- Carries the gas list, flow limits and change date on a cylindrical gas trap. The text needs about 75 mm along the barrel.
- The barrel is anodised aluminium, 32 mm in diameter and straight for 82 mm either side of its middle.
- A weld, dressed flush, runs round the middle. It anodises to a grey band up to 20 mm wide, which the label should hide.
- Spring clips need at least 30 mm of bare barrel at each end of the straight length.
- Lab air at 5 to 100 °C, the trap's full working range, wiped now and then with alcohol.
- Applied by hand, last of all, to a filled trap that can't be heated.
- 4,000 a year.

Self-adhesive polyester (PET) film stands the warmth and the wiping, and it goes on cold. The adhesive must be a permanent acrylic rated for at least 100 °C, as common rubber-based ones soften below that. At 0.1 mm thick it bends easily round a 16 mm radius.

The label is one plain rectangle, cut on a steel-rule die. It is 88 mm long, which takes the text, covers the grey band with 34 mm to spare on each side, and leaves 38 mm of straight barrel for each clip.

Round the barrel it covers 358°, about 100.3 mm of film. The ends stop roughly 0.6 mm short of each other. An overlap would leave a raised edge to catch and peel, and the small gap also forgives a slightly small barrel.

The model, in build123d:

```python
"""Label."""

from build123d import *

BODY_D = 32
LABEL_L, LABEL_T = 88, 0.1
LABEL_WRAP = 358

with BuildPart() as label:
    with BuildSketch(Plane.XZ):
        with Locations(((BODY_D + LABEL_T) / 2, 0)):
            Rectangle(LABEL_T, LABEL_L)
    revolve(axis=Axis.Z, revolution_arc=LABEL_WRAP)

result = label.part
```
